I need the long member at the foot of the machine's frame, one at the front and one at the rear, so 80 a year. It runs between two corner posts whose facing sides are 1,140 mm apart. Each post has an upright slot with an 8.2 mm mouth and 4.5 mm lips, centred 20 mm behind the frame's outer face.

Measure from the member's middle, seen from outside. Two floor beams butt against its inner face at 300 mm left and right, at mid-height. An upright stands on its top face 184 mm to the left. All three have an M8 button screw in each end, whose head must be held in your part and tightened with a 5 mm key after assembly. Panels and foot plates also fasten along it.

Each beam brings 250 N down and the upright 200 N. There are 42 mm of height between the foot plates and the doors. Dry shop air.

Three members hang on screw heads that have to slide into place, so a slotted profile does most of the work. I take 40 x 40 mm 6063-T6, sawn to 1,140 mm. It fits the 42 mm of height, and its slots also take nuts for panels and foot plates wherever they fall.

Each end's core is tapped M8, 18 mm deep, for a screw whose head sits in the post's slot.

Three 7 mm holes let the key through: one upright at 184 mm left, two level at 300 mm either side. They are narrower than the 8.2 mm slot mouth, so they cut only the web around the core and leave the outer flanges whole.

With the ends simply supported, the bending moment peaks under the upright at about 119 N m. Over a section modulus near 5,800 mm³ that is 20 MPa, low for this alloy.

The part in build123d (millimetres):

```python
"""Bottom rail."""

from functools import cache
from itertools import product as crossed
from build123d import *

HANG = (Align.CENTER, Align.CENTER, Align.MAX)
CUT = Mode.SUBTRACT


def grid(*values):
    return list(crossed(*(v if isinstance(v, (tuple, list)) else (v,) for v in values)))


def row(middle, pitch, count):
    return [middle + pitch * (k - (count - 1) / 2) for k in range(count)]


def facing(point, normal, across=None):
    return Plane(origin=point, x_dir=across, z_dir=normal).location


WIDTH = 1280
POST = 70
RAIL, PROFILE_WALL = 40, 2.5
SLOT, LIP, SLOT_WIDE, SLOT_SIDE, SLOT_DEEP, SLOT_FLOOR = 8.2, 4.5, 20, 7, 12.2, 9.6
CORE, KEY_HOLE, CORNER_VOID = 6.8, 7, 5.5
INNER_X = WIDTH / 2 - POST
MULLION_X = -184
FLOOR_BEAM_X = (-300, 300)


def outline(*corners, r=0):
    with BuildSketch(mode=Mode.PRIVATE) as shape:
        Polygon(*corners, align=None)
        if r:
            fillet(shape.vertices(), r)
    face = shape.face()
    return face if face.normal_at().Z > 0 else -face


def t_slots(*places):
    """Cuts the 8 mm slot at each (x, y, angle); at angle 0 it opens toward +y."""
    half = [(SLOT / 2, 1), (SLOT / 2, -LIP), (SLOT_WIDE / 2, -LIP), (SLOT_WIDE / 2, -SLOT_SIDE), (SLOT_FLOOR / 2, -SLOT_DEEP)]
    slot = outline(*half, *((-x, y) for x, y in reversed(half)))
    with Locations(*(Pos(x, y) * Rot(0, 0, a) for x, y, a in places)):
        add(slot, mode=CUT)


@cache
def rail_section(cells=1):
    x, y, void = RAIL / 2, cells * RAIL / 2, PROFILE_WALL + CORNER_VOID / 2
    with BuildSketch(mode=Mode.PRIVATE) as section:
        RectangleRounded(2 * x, 2 * y, 2)
        t_slots((0, y, 0), (0, -y, 180), *((s * x, c, -90 * s) for s, c in grid((1, -1), row(0, RAIL, cells))))
        with GridLocations(1, RAIL, 1, cells):
            Circle(CORE / 2, mode=CUT)
        with GridLocations(2 * (x - void), 2 * (y - void), 2, 2):
            Rectangle(CORNER_VOID, CORNER_VOID, mode=CUT)
        if cells == 2:
            half = [(6, -13.5), (12, -7.5), (17.5, -7.5), (17.5, 7.5), (12, 7.5), (6, 13.5)]
            add(outline(*half, *((-u, -v) for u, v in half)), mode=CUT)
    return section.face()


def profile(length, cells=1):
    """A slotted profile along x, with its cores tapped M8 at both ends."""
    extrude(Plane.YZ * rail_section(cells), amount=length / 2, both=True)
    with Locations(*(facing((s * length / 2, 0, z), (s, 0, 0)) for s, z in grid((1, -1), row(0, RAIL, cells)))):
        Cylinder(4, 18, align=HANG, mode=CUT)


with BuildPart() as rail:
    profile(2 * INNER_X)
    with Locations((MULLION_X, 0, 0), *(Pos(x, 0, 0) * Rot(90, 0, 0) for x in FLOOR_BEAM_X)):
        Hole(KEY_HOLE / 2)

result = rail.part
```
